A motor's 24 V holding brake needs a carrier for its coil: 1,575 turns of 0.16 mm enamelled wire, machine-wound, then bonded into a steel yoke. The yoke's ring groove is 16.4 mm inside, 25.2 mm outside and 21.5 mm deep from the pole face, where a moving steel plate closes to contact. A slot 5 mm wide and 6 mm deep from that face leads outward from the groove to a channel whose floor lies 14.6 mm from the axis; both wire ends leave there, and their splices must not touch the plate. The coil gives off 6.4 W, and 60,000 are needed a year.

The coil needs all the room it can get, so the walls are thin: a barrel 18.6 mm across and cheeks of about 0.9 mm, moulded in glass-filled nylon for stiffness and heat. At 21 mm long it sits 0.5 mm below the pole face. The bore starts at 16.6 mm and opens toward the rear by 0.55° of draft; the cheeks, 24.9 mm across, open outward by 1° for the two slides that form the winding room.

That room is 19.2 mm long at the barrel, enough for 105 turns a layer. Its corners have R0.45, and the bore's mouths R1.3, so the wall runs evenly round the corner.

A tongue 4.68 mm wide on the front cheek reaches into the yoke's slot. It stops the coil from turning and lies between splices and plate. A 1 x 3 mm window through the same cheek lets out the inner end of the wire. It ends 12.4 mm from the axis, inside the cheek's rim; at 4 mm it would run 0.95 mm past the rim and leave the tongue open over the splices. The winding is 24.2 mm across, so the window's last 0.3 mm lies outside it, and there the wire turns back behind the tongue.

The part in CadQuery (millimetres):

```python
"""Brake bobbin. The front cheek's tongue lies in the yoke's slot: it clocks the coil, and keeps the splices from the moving plate.

z = 0 is the front cheek's face, 0.5 below the pole face; z runs into the groove."""

import math
import cadquery as cq

MOULDED_SLIP = 0.16  # play on each side of the tongue
GROOVE_ID = 16.4
GROOVE_OD = 25.2
BOBBIN_L, BOBBIN_WALL, BOBBIN_FILLET = 21, 0.85, 0.45
BOBBIN_MOUTH = BOBBIN_FILLET + BOBBIN_WALL  # radius at both ends of its bore, so that the wall runs evenly round the corner
BARREL_R = GROOVE_ID / 2 + BOBBIN_WALL + 0.25
CHANNEL_W, CHANNEL_FLOOR = 5, 14.6  # width of the yoke's slot and channel; distance of the channel's floor from the axis
START_WINDOW = (3, 1)  # in the bobbin's cheek, for the inner end of the wire; it ends inside the rim, so that the tongue stays closed over the splices


def slope(angle):
    return math.tan(math.radians(angle))


def turned(profile):
    """The solid that a profile of (radius, z) sweeps about z."""
    return cq.Workplane("XZ").polyline(profile).close().revolve(360, (0, 0, 0), (0, 1, 0))


def bobbin_room(outer):
    """Between the bobbin's cheeks, which open outward by their draft."""
    cheek = BOBBIN_WALL + 0.05 - (outer - BARREL_R) * slope(1)
    return (
        turned([(BARREL_R, BOBBIN_WALL + 0.05), (outer, cheek), (outer, BOBBIN_L - cheek), (BARREL_R, BOBBIN_L - BOBBIN_WALL - 0.05)])
        .edges(cq.selectors.RadiusNthSelector(0))
        .fillet(BOBBIN_FILLET)
    )


bore, cheek = GROOVE_ID / 2 + 0.1, GROOVE_OD / 2 - 0.15
tongue_l = CHANNEL_FLOOR - bore - BOBBIN_MOUTH
tongue = cq.Workplane(origin=(CHANNEL_FLOOR + 0.1 - tongue_l, 0, 0)).box(
    tongue_l, CHANNEL_W - 2 * MOULDED_SLIP, BOBBIN_WALL - 0.02, centered=(False, True, False)
)
window = cq.Workplane(origin=(BARREL_R + 0.1, 0, 0)).box(*START_WINDOW, 2 * BOBBIN_WALL, centered=(False, True, False))

result = (
    turned([(bore, 0), (cheek, 0), (cheek, BOBBIN_L), (bore + BOBBIN_L * slope(0.55), BOBBIN_L)])
    .faces("%CONE")
    .edges("%CIRCLE")
    .fillet(BOBBIN_MOUTH)
    .cut(bobbin_room(cheek))
    .union(tongue)
    .cut(window)
)
```
